- Upper link of a walking robot's leg; it carries the lift servo and the knee servo.
- Datum: lift axis, x towards the knee axis at 72.6 mm, z up.
- Each case is 40 × 20 mm, 38 mm along its shaft, and reaches 30 mm from its axis. The lift case points 22° above the line to the knee, the knee case 26° above the line back.
- M2 threads in both end faces of a case: 20 and 27 mm from the axis, 7.5 mm to either side.
- Neighbouring links turn outside both ends, 50 mm apart inside. Keep 12.5 mm round each axis free.
- With the link upright, the hip leaves room behind the lift axis, up to 11 mm above it: 16 mm at 20.7 mm to either side of the link's middle, 20.6 mm within 15.5 mm of it.
- Plugs and a lead reach both cases from below.
- Stall torque: 3.43 N m at either axis.
- 3,600 a year; dry rooms.

Both cases are 38 mm wide, so one channel can hold them between its cheeks. I fold it from 1.5 mm aluminium with the back on top, which leaves the underside open for plugs and lead. It is 38.4 mm wide inside and 41.4 outside, and its screw heads stay clear of the links that turn past.

Each servo hangs on four M2 screws, two a side, in the threads furthest from the axis. Stall puts 3,430/(2 × 15) = 114 N on each. The cheeks are drilled in line after bending.

The cheeks follow both cases in a cranked outline and stop 12.5 mm from each axis. Along the lift case they are 11 mm deep below its centreline but only 9.5 above it out to 19 mm from the axis. With 11 there too, the raised cheeks would reach 16.3 mm behind the axis and touch the hip; with 9.5 they reach 14.7.

Two flaps continue the back over the cases. With the link raised, the one over the lift case reaches 19 mm behind the axis, so it is only 31 mm wide: there the hip leaves 20.6. The back also has three slots.

The model, in FreeCAD:

```python
"""Thigh."""

from math import cos, radians, sin, tan
import FreeCAD as App
import Part
from FreeCAD import Vector

THIN = 1.5
CORNER = 1.5  # radius of free corners
M2_CLOSE = 2.2
FEMUR = 72.6
SERVO_H = 38
SERVO_PLAY = 0.4
CASE_FAR = 27
CASE_Y = 7.5
HORN_ROOM = 12.5  # plates that hold a servo end this far from its axis
THIGH_HALF = (SERVO_H + SERVO_PLAY) / 2 + THIN
LIFT_ARM, KNEE_ARM, ARM_HALF = 22, 154, 11  # where the two servo cases point, from the link's line
ARM_NECK, NECK_HALF = 19, 9.5  # the cheek is narrow so far along the lift servo, to clear the hip when the leg is up
BACK_X, BACK_Z, BACK_L, BACK_SLOPE = 35, 25, 36, 5
FLAP_NECK = 30
LIFT_FLAP_L, LIFT_FLAP_W, LIFT_FLAP_BEND = 10, 31, 35
KNEE_FLAP_L, KNEE_FLAP_W, KNEE_FLAP_BEND = 16, 40, 38
THIGH_SLOT_W, THIGH_SLOT_PITCH, THIGH_SLOT_LONG, THIGH_SLOT_SHORT = 3, 9, 28, 21
THIGH_HOLE, THIGH_HOLE_AT = 9, 38.5
X, Y, Z = Vector(1, 0, 0), Vector(0, 1, 0), Vector(0, 0, 1)


def polar(length, angle):
    return Vector(length * cos(radians(angle)), length * sin(radians(angle)), 0)


def fold(plane, at, heading, width, angle, t):
    """A bend to the panel on plane, from the line through at; returns it and the flange's plane, x leading away from the bend."""
    root = plane * App.Placement(at, App.Rotation(Z, heading))
    section = Part.Face(Part.makePolygon([
        Vector(0, -width / 2, 0), Vector(0, width / 2, 0),
        Vector(0, width / 2, t), Vector(0, -width / 2, t), Vector(0, -width / 2, 0)]))
    centre = Vector(0, 0, 2 * t)
    bend = section.revolve(centre, -Y, angle)
    flange = root * App.Placement(Vector(), App.Rotation(Y, -angle), centre)
    return bend.transformed(root.toMatrix()), flange


def outline(*corners):
    """A polygon; a corner given as (x, y, radius) is rounded."""
    points = [Vector(c[0], c[1], 0) for c in corners]
    arcs = []
    for i, c in enumerate(corners):
        p = points[i]
        if len(c) == 3 and c[2]:
            u = (points[i - 1] - p).normalize()
            v = (points[(i + 1) % len(points)] - p).normalize()
            half = u.getAngle(v) / 2
            reach = c[2] / tan(half)
            middle = p + (u + v).normalize() * (c[2] / sin(half) - c[2])
            arcs.append((p + u * reach, middle, p + v * reach))
        else:
            arcs.append((p, None, p))
    edges = []
    for i, (start, middle, end) in enumerate(arcs):
        if middle is not None:
            edges.append(Part.Arc(start, middle, end).toShape())
        edges.append(Part.LineSegment(end, arcs[(i + 1) % len(arcs)][0]).toShape())
    return Part.Face(Part.Wire(edges))


def both_sides(*corners):
    """The corners of one half of an outline, followed by their mirror images about x."""
    return [*corners, *[(c[0], -c[1], *c[2:]) for c in corners[::-1] if c[1]]]


def holes(points, d):
    return [Part.makeCylinder(d / 2, THIN, Vector(x, y, 0)) for x, y in points]


def slot(y, length, width):
    """A round-ended slot along x, centred at y."""
    r = width / 2
    tip, end = length / 2, length / 2 - r
    return Part.Face(Part.Wire([
        Part.LineSegment(Vector(-end, y - r, 0), Vector(end, y - r, 0)).toShape(),
        Part.Arc(Vector(end, y - r, 0), Vector(tip, y, 0), Vector(end, y + r, 0)).toShape(),
        Part.LineSegment(Vector(end, y + r, 0), Vector(-end, y + r, 0)).toShape(),
        Part.Arc(Vector(-end, y + r, 0), Vector(-tip, y, 0), Vector(-end, y - r, 0)).toShape()]))


def spots(frame, points):
    """Points of a frame, as seen from above."""
    placed = [frame.multVec(Vector(x, y, 0)) for x, y in points]
    return [(p.x, p.y) for p in placed]


along, inward = polar(1, BACK_SLOPE), polar(1, BACK_SLOPE - 90)
back = App.Placement(Vector(BACK_X, 0, BACK_Z),
                     App.Rotation(Vector(along.x, 0, along.y), -Y, Vector(inward.x, 0, inward.y)))
flat = THIGH_HALF - 2 * THIN
lift = App.Placement(Vector(), App.Rotation(Z, LIFT_ARM))
knee = App.Placement(Vector(FEMUR, 0, 0), App.Rotation(Z, KNEE_ARM))
neck, lift_top, lift_low = spots(lift, [(ARM_NECK, NECK_HALF), (HORN_ROOM, NECK_HALF), (HORN_ROOM, -ARM_HALF)])
knee_top, knee_low = spots(knee, [(HORN_ROOM, -ARM_HALF), (HORN_ROOM, ARM_HALF)])
lift_way, knee_way = polar(1, LIFT_ARM), polar(1, KNEE_ARM)
gap = Vector(*knee_low, 0) - Vector(*lift_low, 0)
crook = Vector(*lift_low, 0) + lift_way * (gap.cross(knee_way).z / lift_way.cross(knee_way).z)
root = [Vector(BACK_X, BACK_Z, 0) + inward * (2 * THIN) + along * x for x in (BACK_L / 2, -BACK_L / 2)]

panel = Part.makeBox(BACK_L, 2 * flat, THIN, Vector(-BACK_L / 2, -flat, 0))
for y, length in ((0, THIGH_SLOT_LONG), (THIGH_SLOT_PITCH, THIGH_SLOT_SHORT), (-THIGH_SLOT_PITCH, THIGH_SLOT_SHORT)):
    panel = panel.cut(slot(y, length, THIGH_SLOT_W).extrude(Vector(0, 0, THIN)))
thigh = panel.transformed(back.toMatrix())

parts = []
for heading, length, width, angle in ((180, LIFT_FLAP_L, LIFT_FLAP_W, LIFT_FLAP_BEND), (0, KNEE_FLAP_L, KNEE_FLAP_W, KNEE_FLAP_BEND)):
    bend, flange = fold(back, polar(BACK_L / 2, heading), heading, FLAP_NECK, angle, THIN)
    flap = outline(*both_sides((0, FLAP_NECK / 2), (THIN, width / 2, CORNER), (length, width / 2, CORNER)))
    parts += [bend, flap.extrude(Vector(0, 0, THIN)).transformed(flange.toMatrix())]

cheek = outline((*lift_top, CORNER), (*lift_low, CORNER), (crook.x, crook.y, CORNER), (*knee_low, CORNER), (*knee_top, CORNER),
                *[(p.x, p.y) for p in root], (*neck, CORNER)).extrude(Vector(0, 0, THIN))
drills = holes(spots(lift, [(THIGH_HOLE_AT, 0)]), THIGH_HOLE)
for arm in (lift, knee):
    drills += holes(spots(arm, [(CASE_FAR, CASE_Y), (CASE_FAR, -CASE_Y)]), M2_CLOSE)
for drill in drills:
    cheek = cheek.cut(drill)
for side, y in ((1, THIGH_HALF), (-1, THIN - THIGH_HALF)):
    bend, flange = fold(back, Vector(0, side * flat, 0), side * 90, BACK_L, 90, THIN)
    upright = App.Placement(Vector(0, y, 0), App.Rotation(X, 90))
    parts += [bend, cheek.transformed(upright.toMatrix())]

result = thigh.multiFuse(parts).removeSplitter()
Part.show(result)
```
